The lower tube of a drone's oiling lance is meant to pull out of its collar when caught, and the oil line has to part at the same moment. Your plug closes the tube's top and makes that break. Datum: the tube's upper end.

The tube is laminate, 18 mm outside and 16 mm inside. It stands in an 18.2 mm socket whose floor is at +2 mm. In the floor's centre is a smooth 5.6 mm bore, 9.5 mm deep, where the oil arrives at 6 bar. A nylon M2 screw comes in from the side at −6 mm, through collar and tube; it breaks at about 90 N, and the plug must then leave with the tube. Below, a hose fitting with 4 mm of M5 thread screws in. We use O-rings of 4 × 1 mm. 20 a year.

The seal must hold 6 bar and yet slide apart, so the plug ends in a plain nipple, 5.4 mm across and 8 mm long. Its groove has a 4 mm floor, 1.5 mm wide; in the 5.6 mm bore the O-ring is squeezed by a fifth. Oil pushes on it with only 0.6 × 24.6 = 15 N, a small share of the screw's 90 N.

The plug is turned from 6061. A spigot of 15.8 × 20 mm fits the tube, and a 2 mm flange rests on the tube's end and fills the gap to the socket's floor.

The nylon screw finds an M2 thread 4.6 mm deep, whose hole ends 1 mm short of the 2 mm oil bore. The M5 thread from below is 6 mm deep and its drilling stops before the cross hole. Under the O-ring 1 mm of wall is left.

CAD program (FreeCAD, mm):

```python
"""Top plug. It closes the lower tube's top, and its nipple plugs into the collar.

The spigot's lower end lies on z = 0, and the tube's upper end at z = 20; the nipple points up."""

import FreeCAD as App
import Part
from FreeCAD import Vector

PITCH = {2: 0.4, 3: 0.5, 4: 0.7, 5: 0.8, 6: 1, 10: 1, 12: 1}
LEAD_IN = 0.5
LOWER_D = 18
LANCE_WALL = 1
COUPLER_Z = 414
COUPLER_SOCKET = 40
COUPLER_PLAY = 0.2
SHEAR_Z = 32
TOP_SPIGOT, TOP_FLANGE, NIPPLE_D, NIPPLE_L, NIPPLE_SEAL = 20, 2, 5.4, 8, 4.5  # the lower tube's top plug
NOZZLE_H = 8
NOZZLE_BORE = 2
SEAL_BORE = 4
SEAL_W = 1.5
TIP_FLANGE = 4
TIP_PLAY = 0.2
PORT_THREAD = 6
TIP_SCREW_THREAD = 4.6
TIP_SCREW_DRILLED = 5.4
LOWER_Z = NOZZLE_H + TIP_FLANGE
LOWER_L = COUPLER_Z + COUPLER_SOCKET - TOP_FLANGE - LOWER_Z
TOP_PLUG_Z = LOWER_Z + LOWER_L - TOP_SPIGOT


def facing(origin, way):
    """A place whose z axis points that way."""
    return App.Placement(Vector(*origin), App.Rotation(Vector(0, 0, 1), Vector(*way)))


def revolved(points):
    """A round piece about the z axis, from its (radius, z) corners."""
    corners = [Vector(r, 0, z) for r, z in points]
    section = Part.Face(Part.makePolygon(corners + corners[:1]))
    return section.revolve(Vector(0, 0, 0), Vector(0, 0, 1), 360)


def tapped(size, depth, drilled=None):
    """The room of a tapped hole that goes down from the origin."""
    core = (size - PITCH[size]) / 2
    drilled = drilled or depth + 3 * PITCH[size]
    # The room starts 1 mm above the origin, clear of the surface
    return revolved([(0, 1), (size / 2, 1), (size / 2, -depth), (core, -depth), (core, -drilled), (0, -drilled - 0.6 * core)])


COUPLER_BORE = LOWER_D + COUPLER_PLAY
TIP_R = (LOWER_D - 2 * LANCE_WALL - TIP_PLAY) / 2
TOP_FACE, TOP_R = TOP_SPIGOT + TOP_FLANGE, COUPLER_BORE / 2 - 0.05
TOP_L = TOP_FACE + NIPPLE_L
TOP_OUTSIDE = [(TIP_R - LEAD_IN, 0), (TIP_R, LEAD_IN), (TIP_R, TOP_SPIGOT), (TOP_R, TOP_SPIGOT), (TOP_R, TOP_FACE - LEAD_IN), (TOP_R - LEAD_IN, TOP_FACE), (NIPPLE_D / 2, TOP_FACE),
               (NIPPLE_D / 2, TOP_L - LEAD_IN), (NIPPLE_D / 2 - LEAD_IN, TOP_L)]
TOP_SCREW_Z = COUPLER_Z + SHEAR_Z - TOP_PLUG_Z

plug = revolved([(NOZZLE_BORE / 2, 0), *TOP_OUTSIDE, (NOZZLE_BORE / 2, TOP_L)])

seal_base = Vector(0, 0, TOP_FACE + NIPPLE_SEAL - SEAL_W / 2)
seal = Part.makeCylinder(NIPPLE_D, SEAL_W, seal_base).cut(Part.makeCylinder(SEAL_BORE / 2, SEAL_W, seal_base))
plug = plug.cut(seal)

port = tapped(5, PORT_THREAD)
port.Placement = App.Placement(Vector(0, 0, 0), App.Rotation(Vector(1, 0, 0), 180))
plug = plug.cut(port)

screw = tapped(2, TIP_SCREW_THREAD, TIP_SCREW_DRILLED)
screw.Placement = facing((0, TIP_R, TOP_SCREW_Z), (0, 1, 0))
plug = plug.cut(screw)

result = plug
Part.show(result)
```
